At the top of a welded stand, a front and a rear leg 790 mm apart are tied by this rail, which also gives a sway damper firm ground; the same piece must fit the right and the left side, so 24 are needed a year. Measured from halfway between the legs, and inward from their outer faces, a 100 mm square cross rail butts against it 125 to the rear and 120 in, with its top 526 above the floor. At that height a 2 mm cover lies on the rail with M5 screws at ±280, and two M8 studs of the damper's rubber mounts come down at 100 and 150 to the rear, all 70 in, while an M5 earth screw enters from below at the middle; the damper pushes sideways with up to 12 Ns/mm x 2π x 2 Hz x 3.7 mm = 560 N.

A damper only works if its base stays put while the load above it sways by millimetres. A square tube of 100 x 6 mm bends sideways by 560 x 790³ / (48 x 210 000 x 3.1 million), which is less than 0.01 mm. It also matches the height of the cross rail, so the cover lies flat over both.

S235 tube is sawn to 790 mm and welded between the legs.

The inside can't be reached afterwards, so the threads are cut in the wall. Its 6 mm gives the M8 studs nearly five turns and the M5 screws seven.

Welded in the wrong way round, a rail with only two damper threads would have them at the front. I therefore put four M8 threads in the top, at 100 and 150 mm on both sides of the middle. Two stay empty under the cover, and the rail fits either way round on both sides.

The model, in CadQuery:

```python
"""Upper side rail, about its own middle: halfway between the legs, 70 in from their outer faces and 476 above the floor. x runs along the rail."""

import cadquery as cq

STAND_Y = 70
LEG_Y = 505
LEG = 220
TUBE, TUBE_WALL = 100, 6
MOUNT_STUD = 8
MOUNT_PITCH = 50
SLOT_Y = (150, 240)
COVER_SCREW, COVER_PITCH = 5, 560
EARTH_SCREW = 5
length = 2 * LEG_Y - LEG

damper_x = sum(SLOT_Y) / 2 - STAND_Y  # over the cross rail's end
stud_points = [(side * damper_x + step * MOUNT_PITCH / 2, 0) for side in (-1, 1) for step in (-1, 1)]

top = cq.Workplane("XY", origin=(0, 0, TUBE / 2))
bottom_wall = cq.Workplane("XY", origin=(0, 0, TUBE_WALL - TUBE / 2))

bore = (
    cq.Workplane("XY")
    .box(length, TUBE - 2 * TUBE_WALL, TUBE - 2 * TUBE_WALL)
    .edges("|X")
    .fillet(TUBE_WALL)
)

result = (
    cq.Workplane("XY")
    .box(length, TUBE, TUBE)
    .edges("|X")
    .fillet(2 * TUBE_WALL)
    .cut(bore)
    .copyWorkplane(top)
    .pushPoints([(-COVER_PITCH / 2, 0), (COVER_PITCH / 2, 0)])
    .hole(COVER_SCREW, TUBE_WALL)
    .copyWorkplane(top)
    .pushPoints(stud_points)
    .hole(MOUNT_STUD, TUBE_WALL)
    .copyWorkplane(bottom_wall)
    .pushPoints([(0, 0)])
    .hole(EARTH_SCREW, TUBE_WALL)
)
```
